Wanted: the body of a belt-drive servo motor in a robot joint. It holds the stator and the front bearing in line and passes the motor's heat to its mounting plate.

- Datum: the mounting face, z = 0. The plate has a 50.2 hole for centring and four M5 screws on a 66 circle, at 45° to the x axis. Angles count from that axis, which points away from the joint's own.
- Stator: 85 across, 44 long, from z 22 to 66, bonded. Its end windings are 79 across and 8 long at both ends.
- Front bearing 35 × 10, from z 2 to 12; it must float axially.
- Rear cover: seats at z 79, centred by an 85 spigot 3 deep, with four M3 screws through 10 mm, on a 91 circle at 45°.
- Three phase leads, 4.5 across and 7.5 apart, stand out from the rear winding at 202° and can't be threaded through a hole. A rubber bush 23 wide guards them.
- Room: 104 across.
- 400 a year.

Stator and bearing must share an axis, so I want both bores cut from the open end in one clamping. That makes it a turned cup in 6061, which also conducts the heat.

The bore is 85.05, leaving a thin film for the adhesive, and the stack rests on a ledge 2 mm wide at z 22. Below the ledge the bore is 81, which clears the winding by 1 mm all round and 2 mm at the floor. The 12 mm floor holds the bearing and the M5 threads. The bearing's seat is 0.2 deeper than the bearing and bored to 35 H7, in which the outer ring slides, so it can float.

With 97 outside, the wall is 6 mm, enough for the M3 threads in its rim. A notch 23 wide is open at that rim and goes down to z 66. The leads slide into it with their bush as the stator goes in. A spigot of 49.8 on the mounting face centres the case in the plate.

The part in build123d (millimetres):

```python
"""Medium motor case."""

import math
from collections import namedtuple
from functools import cache
from types import SimpleNamespace as Sizes
from build123d import *

DECK_Z = 150
CAB_H = 819
PLATE_T = 40
ROOF_GAP = 1  # under the plate that the whole robot arm stands on, not the motor's
PLATE_Z = DECK_Z + CAB_H + ROOF_GAP
FOOT_H = 80
UPPER_ARM, FOREARM = 930, 765
UPPER_DROP, FORE_DROP = 11.2, 57.2  # both links' angles below level, folded for shipping
ELBOW_OFFSET = 82
BOND = 0.05  # play of a bonded seat
SLOT_RUN = 3
HTD5 = Sizes(pitch=5, line=0.57, groove=3.2, depth=2.1, width=25, back=1.7, large=48, small=28, centres=65.6, bore=14, flange=50, key=(5, 20), keyseat=3, set_screw=(4, 5), pilot=5)
HTD3 = Sizes(pitch=3, line=0.38, groove=1.9, depth=1.2, width=9, back=1.2, large=56, small=36, centres=47, bore=8, flange=38, key=(2, 8), keyseat=1.2, set_screw=(3, 6), pilot=3)
MOTOR_85 = dict(d=97, bore=85, front=12, shield=10, winding=8, air=2, gap_d=50, rotor_bore=24, bearing=(17, 35, 10), lip_d=29, collar_d=22, pilot_d=50, screw=5, pcd=66,
                tie=3, brake_h=0, ears=48, lead_d=4.5, lead_angle=202, lead_lanes=(-7.5, 0, 7.5), notch=23)
MOTOR_56 = dict(d=66, bore=56, front=8, shield=7, winding=5, air=1, gap_d=32, rotor_bore=15, bearing=(10, 22, 6), lip_d=18.5, collar_d=13, pilot_d=34, screw=4, pcd=45,
                tie=2.5, brake_h=19, brake_d=42, brake_pcd=34, brake_bore=8, brake_screw=3, ears=32, lead_d=4, lead_angle=205, lead_lanes=(0,), notch=0, lead_hole=5.5)
ARM_DRIVE = dict(shares="Large", belt=HTD5, bolts=12, carrier_bolts=16, input_d=44, input_bore=28, input_screw=4, input_pcd=36, tube_d=26, tube_bore=22,
                 post=5, post_h=40, motor_angles=(68, 54), board_angles=(160, 100), plate_t=8)
LARGE = Sizes(name="Large", d=170, flange=52, case_d=140, case_h=68, carrier_d=130, height=80, spigot_d=100, pilot_d=94, bolt=8, case_pcd=155, carrier_pcd=114, dowel=6,
              brake=Sizes(h=22, pcd=84), seat=Sizes(d=160, bore=130), ratio=141, web=18, post_r=72.5, plate_r=85, motor=Sizes(stack=78, **MOTOR_85), **ARM_DRIVE)
MEDIUM = Sizes(name="Medium", d=140, flange=42, case_d=114, case_h=54, carrier_d=104, height=66, spigot_d=90, pilot_d=78, bolt=6, case_pcd=127, carrier_pcd=92, dowel=5,
               brake=Sizes(h=20, pcd=69), seat=Sizes(d=136, bore=106), ratio=139, web=16, post_r=60.5, plate_r=70, motor=Sizes(stack=44, **MOTOR_85), **ARM_DRIVE)
SMALL = Sizes(name="Small", shares="Small", d=110, flange=18, case_d=92, case_h=24, carrier_d=85, height=34, spigot_d=40, pilot_d=60, bolt=4, bolts=8, carrier_bolts=8, case_pcd=102, carrier_pcd=75, dowel=3,
              input_d=42, input_bore=26, input_screw=3, input_pcd=34, tube_d=22, tube_bore=18, web=8, ratio=80, belt=HTD3, brake=None, seat=None,
              post=4, post_across=8, post_h=20, post_r=48, motor_angles=(72, 52), board_angles=(135,), plate_r=54.5, plate_t=5, motor=Sizes(stack=20, **MOTOR_56))
STOP_X = 6
STOP_D = 12
END_PLAY = 0.2
SEAL_ROOM = 2.65
LAND = 2
DRIVES = {g.name: g for g in (LARGE, MEDIUM, SMALL)}
for g in DRIVES.values():
    g.seat_z = g.height + g.web  # machined faces on the web
    g.floor_z = g.seat_z + LAND
    g.plate_z = g.seat_z + g.post_h
    g.deck_z = g.plate_z + g.plate_t
    g.belt_z = g.plate_z - 3.5 - g.belt.width
    g.input_z = g.belt_z - 1 + g.belt.pilot
    g.mouth_r, g.seal_d = g.d / 2 + 1.5, g.d + 2 * SEAL_ROOM
    g.split = (-3, STOP_X + STOP_D / 2) if g.seat else (5, 8)  # the fixed plate ends and the sliding one begins
    m = g.motor
    m.stack_z = m.front + m.air + m.winding
    m.case_h = m.stack_z + m.stack + m.winding + m.air + 3
    m.top = m.case_h + m.shield
    m.lead_z = m.stack_z + m.stack + math.ceil(m.winding / 2)  # the leads leave the upper end winding, at the case's open end
UPPER_JOINT = Sizes(spigot_d=66, bolt=8, bolts=12, case_pcd=90, dowel=6, flange=16)
FORE_JOINT = Sizes(spigot_d=40, bolt=6, bolts=8, case_pcd=56, dowel=5, flange=10)
BASE = Sizes(drive=LARGE, r=102, bulge=(40, 95, 59, 11), side=-1, neck_z=114, neck_l=122, neck_r=91, neck_wall=23, wall=6, blend=12, seats=[LARGE],
             rim=((-95, 207), (-87, 199), (-48, 199), (85, 128)), top=251, crown=12, step=0, cap_posts=4, cap_post=95, ribs=(-58, 58))
SHOULDER = Sizes(drive=LARGE, r=93, bulge=(39, 88, 59, 11), side=1, neck_z=128, neck_l=148, neck_r=86, neck_wall=23, wall=6, blend=0, seats=[UPPER_JOINT],
                 rim=((-32, 112), (14, 222)), top=240, crown=1.5, step=0, cap_posts=4, cap_post=90, ribs=(-48, 48))
ELBOW = Sizes(drive=MEDIUM, r=78, bulge=(52, 72, 49, 12), side=-1, neck_z=88, neck_l=110, neck_r=74, neck_wall=19, wall=6, blend=6, seats=[FORE_JOINT],
              rim=((-26, 168), (60, 112)), top=232, crown=10, step=0, cap_posts=4, cap_post=90, ribs=(-42, 42))
WRIST = Sizes(drive=SMALL, r=61, bulge=(31, 57, 33, 7), side=-1, neck_z=70, neck_l=76, neck_r=57, neck_wall=19, wall=5, blend=5, seats=[SMALL, FORE_JOINT],
              rim=((-18, 132), (52, 90)), top=152, crown=6, step=2, cap_posts=2, cap_post=75, ribs=())
TRUNK = Sizes(d=(6, 6, 5), lanes=(-7.5, 0, 7))
BRANCH = Sizes(d=(3, 3, 5), lanes=(-5.2, -0.7, 4.8))
MEGA_FIT_2, MEGA_FIT_6, MICRO_FIT_6 = [(3.48, -5.62, 1.8)], [(8.18, -5.62, 1.8)], [(-6, -2.44, 1.02), (6, -2.44, 1.02)]  # x, y and diameter of the Molex sockets' pegs
POWER_BOARD = Sizes(name="Power board", prefix="Power ", r=69, x0=-58, x1=-2, notch=12, t=2, holes=[(-22, 61), (-22, -61), (-55, 34), (-55, -34)], held=2, post_notch=6, harness=TRUNK,
                    plugs={"plus": (-46.2, -5.5, 0), "minus": (-46.2, 8, 0), "U": (-9.5, -19.5, 0), "V": (-9.5, -33.5, 0), "W": (-9.5, -47.5, 0), "wrist power": (-45, 22, 180),
                           "axis bus": (-20.5, 42, 90), "link bus": (-31.5, 42, 90), "rotor encoder": (-6.5, 30, -90), "output encoder": (-6.5, 18.5, -90), "winding": (-6.5, 40, -90), "brake": (-6.5, 48, -90)},
                    pegs={"wrist power": MEGA_FIT_2, "axis bus": MICRO_FIT_6, "link bus": MICRO_FIT_6}, heat=(-49, -31, 22, 35, 10), pad=2.5, holder_r=69, holder_x0=-28, link_x=None)
DRIVER_BOARD = Sizes(name="Driver board", prefix="", r=52, x0=-44, x1=8, notch=17, t=1.6, holes=[(1, 44), (1, -44), (-36, 24), (-36, -24)], held=4, post_notch=0, harness=BRANCH,
                     plugs={"link power": (-34, -9, 180), "axis power": (-23, -9, 180), "motor": (-1, -28, 90), "axis bus": (-14, 33, 90), "link bus": (-27, 25, 90),
                            "brake": (-13, 44.5, 0), "rotor encoder": (2.5, 32, -90), "output encoder": (-4, 21.5, 180)},
                     pegs={"link power": MEGA_FIT_2, "axis power": MEGA_FIT_2, "motor": MEGA_FIT_6, "axis bus": MICRO_FIT_6, "link bus": MICRO_FIT_6},
                     heat=(-24, -28, 16, 20, 8), pad=4, holder_r=55, holder_x0=-55, link_x=-50.5)
LARGE.board, MEDIUM.board, SMALL.board = POWER_BOARD, POWER_BOARD, DRIVER_BOARD
X, Y, Z = Vector(1, 0, 0), Vector(0, 1, 0), Vector(0, 0, 1)


def frame(origin, z, x):
    return Plane(origin, x_dir=x, z_dir=z).location


def neck_face(h):
    """On a housing's neck, z pointing out of it."""
    return frame((h.side * h.neck_l, 0, h.neck_z), X * h.side, Z)


def polar(r, degrees):
    return r * math.cos(math.radians(degrees)), r * math.sin(math.radians(degrees))


UPPER_WAY = Vector(-1, 0, 0).rotate(Axis.Y, -UPPER_DROP)
FORE_WAY = Vector(1, 0, 0).rotate(Axis.Y, FORE_DROP)
AT_FOOT = Pos(0, 0, PLATE_Z + PLATE_T)
AT_J1 = frame((0, 0, PLATE_Z + PLATE_T + FOOT_H), Z, Y)
AT_J2 = frame((AT_J1 * neck_face(BASE)).position, -Y, UPPER_WAY)
AT_J3 = frame(AT_J2.position + UPPER_WAY * UPPER_ARM - Y * (SHOULDER.neck_z - ELBOW_OFFSET), Y, -FORE_WAY)
AT_ELBOW = frame(AT_J3.position, Y, -UPPER_WAY)
AT_J4 = frame(AT_J3.position + FORE_WAY * FOREARM + Y * (ELBOW.neck_z - WRIST.neck_z), Y, FORE_WAY)
AT_J5 = frame(AT_J4.position - Y * WRIST.neck_l - Z * WRIST.neck_z, Z, -Y)
UP, DOWN = (Align.CENTER, Align.CENTER, Align.MIN), (Align.CENTER, Align.CENTER, Align.MAX)
PITCH = {2.5: 0.45, 3: 0.5, 4: 0.7, 5: 0.8, 6: 1, 8: 1.25, 10: 1.5, 12: 1.75, 16: 2, 20: 1.5, 22: 1.5, 32: 1.5}  # fine from M20
LENGTHS = (6, 8, 10, 12, 16, 20, 25, 30, 35, 40, 45, 50, 55, 60, 65)
FLIP = Rot(180, 0, 0)
Holes = namedtuple("Holes", "kind d depth places through", defaults=[False])


def screw_length(d, grip):
    return next(n for n in LENGTHS if n >= grip + 1.5 * d)


def tap_depth(d, grip):
    return math.ceil(screw_length(d, grip) - grip + 1.5 * PITCH[d])


def tap_drill(d):
    return round(d - PITCH[d], 2 if d < 3 else 1)


def reamer_drill(d):
    return round(round(d) - 0.2, 1)


def pilot_depth(holes):
    return holes.depth + math.ceil(2.5 * PITCH[holes.d])


def circle_of(pcd, count, z=0, start=None):
    """Places on a bolt circle; without a start they lie half a step off the x axis."""
    start = 180 / count if start is None else start
    return [Pos(*polar(pcd / 2, start + 360 * k / count), z) for k in range(count)]


def flipped(places):
    return [p * FLIP for p in places]


def radial(r, z, angles):
    return [frame((*polar(r, a), z), Vector(*polar(1, a)), Z) for a in angles]


def drill(*patterns):
    """Cuts holes into the piece that is being built."""
    for holes in patterns:
        above = 3 if holes.through or holes.kind == "spot" else 0
        floors = [p * Pos(0, 0, -holes.depth) for p in holes.places]
        if holes.kind == "slot":
            with BuildSketch(*floors, mode=Mode.PRIVATE) as sketch:
                SlotCenterToCenter(SLOT_RUN, holes.d)
            extrude(sketch.sketch, amount=holes.depth + above, mode=Mode.SUBTRACT)
            continue
        with Locations(*floors):
            if holes.kind == "sink":
                Cone(holes.d / 2 - holes.depth, holes.d / 2 + 0.5, holes.depth + 0.5, align=UP, mode=Mode.SUBTRACT)
            else:
                Cylinder(holes.d / 2, holes.depth + above, align=UP, mode=Mode.SUBTRACT)
        if holes.kind == "tap" and not holes.through:
            with Locations(*holes.places):
                Cylinder(tap_drill(holes.d) / 2, pilot_depth(holes), align=DOWN, mode=Mode.SUBTRACT)
        if holes.kind == "ream" and not holes.through:
            with Locations(*holes.places):
                Cylinder(reamer_drill(holes.d) / 2, holes.depth + 0.5, align=DOWN, mode=Mode.SUBTRACT)


def chamfered(*corners):
    """An outline of (r, z); a third number chamfers that corner."""
    points = []
    for k, corner in enumerate(corners):
        here = Vector(*corner[:2])
        near = [Vector(*corners[k - 1][:2]), Vector(*corners[(k + 1) % len(corners)][:2])]
        points += [tuple(here + (n - here).normalized() * corner[2])[:2] for n in near] if len(corner) > 2 else [corner]
    return points


def turned(section, mode=Mode.ADD):
    """Revolves a section about z, in the piece that is being built."""
    with BuildSketch(Plane.XZ, mode=Mode.PRIVATE) as sketch:
        Polygon(*section, align=None)
    revolve(sketch.sketch, Axis.Z, mode=mode)


def block(x0, x1, y0, y1, z0, z1, mode=Mode.ADD):
    with Locations((x0, y0, z0)):
        Box(x1 - x0, y1 - y0, z1 - z0, align=Align.MIN, mode=mode)


def motor_screws(m, z=0):
    return circle_of(m.pcd, 4, z)


def tie_screws(m, z):
    return circle_of((m.d + m.bore) / 2, 4, z)


def lead_way(m):
    """On the case's outside, x along the motor."""
    return radial(m.d / 2, m.lead_z, [m.lead_angle])[0]


def motor_case_section(g):
    m = g.motor
    _, seat, width = m.bearing
    bore = (m.bore + BOND) / 2
    return chamfered((m.lip_d / 2, -3), (m.pilot_d / 2 - 0.1, -3, 0.5), (m.pilot_d / 2 - 0.1, 0), (m.d / 2, 0, 0.5), (m.d / 2, m.case_h, 0.3), (bore, m.case_h, 0.3), (bore, m.stack_z),
                     (m.bore / 2 - 2, m.stack_z), (m.bore / 2 - 2, m.front), (seat / 2, m.front, 0.5), (seat / 2, m.front - width - END_PLAY), (m.lip_d / 2, m.front - width - END_PLAY))


def motor_case_holes(g):
    m = g.motor
    lead = [] if m.notch else [Holes("drill", m.lead_hole, (m.d - m.bore) / 2 + 3, [lead_way(m)], True)]
    return [Holes("tap", m.screw, m.front, flipped(motor_screws(m)), True), Holes("tap", m.tie, tap_depth(m.tie, m.shield), tie_screws(m, m.case_h)), *lead]


def notch_floor(m):
    return m.stack_z + m.stack


def lead_notch(m, floor, mode):
    """Open at the case's rim: the three phase leads stand out from the stator, and slide down into it with their bush as the stator goes in."""
    with Locations(Rot(0, 0, m.lead_angle)):
        block(m.bore / 4, m.d, -m.notch / 2, m.notch / 2, floor, m.top, mode)


@cache
def make_motor_case(size):
    g = DRIVES[size]
    with BuildPart() as part:
        turned(motor_case_section(g))
        if g.motor.notch:
            lead_notch(g.motor, notch_floor(g.motor), Mode.SUBTRACT)
        drill(*motor_case_holes(g))
    return part.part


JOINTS = [Sizes(name="J1", h=BASE, at=AT_J1, seat=AT_FOOT * Pos(0, 0, FOOT_H), inner="turret", outer="frame", axis=Z, range=[-175, 175], after={"J2": 60}),
          Sizes(name="J2", h=SHOULDER, at=AT_J2, seat=AT_J1 * neck_face(BASE), inner="upper arm", outer="turret", axis=Y, range=[UPPER_DROP - 20, UPPER_DROP + 160], after={"J3": 90}),
          Sizes(name="J3", h=ELBOW, at=AT_J3, seat=AT_ELBOW, inner="forearm", outer="upper arm", axis=Y, range=[180 - UPPER_DROP - FORE_DROP + end for end in (-150, 150)], after={"J2": 80}),
          Sizes(name="J4", h=WRIST, at=AT_J4, seat=AT_J5 * neck_face(WRIST), inner="forearm", outer="wrist", axis=Y, range=[-180, 180], after={"J2": 60}),
          Sizes(name="J5", h=WRIST, at=AT_J5, seat=AT_J5, inner="wrist", outer="tool", axis=Z, range=[-180, 180], after={})]
for j, fitted in zip(JOINTS, [(MEDIUM, "Base", 495, 1237, 120), (LARGE, "Large", 690, 1237, 120), (MEDIUM, "Medium", 373, 670, 120), *[(SMALL, "Small", 63, 137, 234)] * 2]):
    j.motor_of, j.brake, j.rated, j.peak, j.speed = fitted
    j.motor_at = j.at * Pos(j.h.drive.belt.centres, 0, j.h.drive.deck_z)

result = make_motor_case('Medium')
```
